Three shafts run inside one another through a robot's forearm; this is the middle one, and it turns the wrist's bend at up to 3,140 rpm and 21 N m. Measured from its rear bearing's outer face, that bearing (40 × 62 × 12) fills 0 to 12 mm and a belt pulley, bore 40 with a 5 mm keyway, fills 12 to 34.5 mm. At the front it drives a Ø31.96 stub that reaches from 802.5 mm to a collar at 836.5 mm; its key is 5 mm wide, stands 2 mm proud and lies at 816.5 to 832.5 mm. The stub is already in place when the two meet endways. Inside turns a shaft with fittings up to Ø28, and outside, from 35.5 mm on, a tube of Ø47 bore. Yearly quantity: 1,000.

Ground hollow shafting, 40 × 5 mm, already has the bearing's size outside, so it is sawn to 836 mm and needs only local cuts. Its Ø30 bore clears the inner fittings by 1 mm all round, and the outer tube is 3.5 mm away.

The front is bored Ø32 for 36 mm to take the stub. A 5 mm slot, open at the end, slips over the stub's key, so the joint closes by a straight push. At 21 N m the key's flank bears about 57 MPa.

At the rear a key seat drives the pulley, and a groove for a snap ring at 34.5 mm holds it against the bearing.

Over 800 mm, 21 N m twists the tube by about 0.07°. Its first whirling speed, taken as a beam on two supports, is near 9,000 rpm, well above its working speed.

CAD program (FreeCAD, mm):

```python
"""A5 drive tube, along z with its front end up; the brief's zero, the rear bearing's outer face, lies at z = -138.5."""

import FreeCAD as App
import Part
from FreeCAD import Vector

KEY_WIDTH, KEY_LENGTH, KEY_SUNK = 5, 16, 3
REAR_PULLEY_W = 24
STUB_TAIL_D = 32
A5_PULLEY_X = -126
A5_TUBE = (40, 5, -138.5, 697.5)
SNAP_DEEP = 0.6
SNAP_GROOVE = 1.6


def cylinder(d, z0, z1):
    return Part.makeCylinder(d / 2, z1 - z0, Vector(0, 0, z0))


def groove(d, z0, z1):
    return cylinder(d + 24, z0, z1).cut(cylinder(d, z0, z1))


def slot(width, z0, z1, x0, x1):
    """A round-ended slot along z, with its end centres at z0 and z1, cut from x0 to x1."""
    r = width / 2
    outline = Part.Wire([
        Part.LineSegment(Vector(x0, r, z0), Vector(x0, r, z1)).toShape(),
        Part.Arc(Vector(x0, r, z1), Vector(x0, 0, z1 + r), Vector(x0, -r, z1)).toShape(),
        Part.LineSegment(Vector(x0, -r, z1), Vector(x0, -r, z0)).toShape(),
        Part.Arc(Vector(x0, -r, z0), Vector(x0, 0, z0 - r), Vector(x0, r, z0)).toShape(),
    ])
    return Part.Face(outline).extrude(Vector(x1 - x0, 0, 0))


def key_seat(d, z):
    """A key's seat on the +x side."""
    reach = (KEY_LENGTH - KEY_WIDTH) / 2
    return slot(KEY_WIDTH, z - reach, z + reach, d / 2 - KEY_SUNK, d / 2 + 1)


A5_TUBE_KEY_Z = A5_PULLEY_X + REAR_PULLEY_W / 2
A5_TUBE_GROOVE_Z = A5_PULLEY_X + REAR_PULLEY_W - 2
A5_TUBE_SLOT = 20
A5_TUBE_SEAT = 36
SEAT_CHAMFER = 0.5

d, wall, start, end = A5_TUBE
tube = cylinder(d, start, end).cut(cylinder(d - 2 * wall, start, end))

seat = cylinder(STUB_TAIL_D, end - A5_TUBE_SEAT, end - SEAT_CHAMFER)
seat = seat.fuse(Part.makeCone(STUB_TAIL_D / 2, STUB_TAIL_D / 2 + SEAT_CHAMFER, SEAT_CHAMFER, Vector(0, 0, end - SEAT_CHAMFER)))
tube = tube.cut(seat)

tube = tube.cut(groove(d - 2 * SNAP_DEEP, A5_TUBE_GROOVE_Z, A5_TUBE_GROOVE_Z + SNAP_GROOVE))
tube = tube.cut(key_seat(d, A5_TUBE_KEY_Z))
tube = tube.cut(slot(KEY_WIDTH, end - A5_TUBE_SLOT, end + 4, 0, d))

result = tube.removeSplitter()
Part.show(result)
```
